A cord 0.8 mm thick holds a satellite's solar wing shut with 140 N, and this part leads it through the side wall. It also takes the folded wing's pressure. From the outside in, on one axis: the folded panel, of glass-epoxy with a 4 mm hole, must rest 3.95 mm out from the face of an aluminium housing. Between them is the wall, 2 mm thick with a 10.1 mm hole, lying on the housing. The housing has a 5 mm hole 4 mm deep, and behind it is a 0.8 mm circuit board with a 5.2 mm hole. There the cord turns sideways over a 1.6 mm resistor that lies on the board, 3.4 mm from the axis. The cord's end knot, up to 2.6 mm thick, is pushed in from outside. Four are needed a year.

The knot sets the bore at 2.7 mm. Both mouths open to 3.7 mm at 45 degrees, so the loaded cord doesn't turn over a square edge. At the inner mouth, where the cord turns sideways, that alone would still leave two sharp edges of 135 degrees, at 2.7 and 3.7 mm across, and they could chafe the cord through. So I round both to a radius of 0.5 mm and have them polished. I turn the guide from free-cutting brass, which takes a smooth finish where the cord rubs.

A flange 10 mm across and 2 mm thick fills the wall's hole and seats on the housing, so the wing's push goes into the housing and not into the thin wall. A nub of 5.6 mm stands 1.95 mm further out and meets the panel at 3.95 mm. Around the panel's 4 mm hole it bears on 12 mm², which is 12 MPa at 140 N and easy for the laminate.

The shank is 5.03 mm for a press fit. It is 6 mm long, so it ends 1.2 mm beyond the board and 0.4 mm below the resistor's top, and the cord has to bend over the resistor.

The part in build123d (millimetres):

```python
"""Cord guide."""

from build123d import *

WALL_X = 49
PLATE = 2
FLANGE_X = WALL_X - PLATE
PANEL_T = 1.6
ROOT_X = 52
ROOT_SEAT = -0.55
GUIDE_D, GUIDE_NUB, CORD_HOLE, CORD_MOUTH = 10, 5.6, 2.7, 3.7
GUIDE_SHANK, GUIDE_L = 5, 6
LIP_R = 0.5
UNDER = (Align.CENTER, Align.CENTER, Align.MAX)
FLIP = Rot(180, 0, 0)


def sink(d, top_d, start=0):
    with Locations((0, 0, -start)):
        Cone(d / 2, top_d / 2, (top_d - d) / 2, align=UNDER, mode=Mode.SUBTRACT)


def turned(*corners):
    """A body of revolution about z through (diameter, z) corners."""
    with BuildSketch(Plane.XZ) as half:
        Polygon(*[(d / 2, z) for d, z in corners], align=None)
    revolve(half.sketch, Axis.Z)


GUIDE_TOP = ROOT_X - ROOT_SEAT - PANEL_T - FLANGE_X

shank = GUIDE_SHANK + 0.03
with BuildPart() as guide:  # the folded wing seats on its nub, and the cord turns over its inner lip
    turned((CORD_HOLE, -GUIDE_L), (shank - 0.4, -GUIDE_L), (shank, 0.4 - GUIDE_L), (shank, 0), (GUIDE_D, 0), (GUIDE_D, PLATE), (GUIDE_NUB, PLATE), (GUIDE_NUB, GUIDE_TOP), (CORD_HOLE, GUIDE_TOP))
    with Locations(Pos(0, 0, GUIDE_TOP), Pos(0, 0, -GUIDE_L) * FLIP):
        sink(CORD_HOLE, CORD_MOUTH)
    # Both edges of the inner mouth are rounded, and then polished, so that they don't chafe the cord
    fillet([edge for edge in guide.edges().filter_by(GeomType.CIRCLE) if edge.center().Z < 0 and edge.radius < CORD_MOUTH / 2 + 0.1], LIP_R)

result = guide.part
```
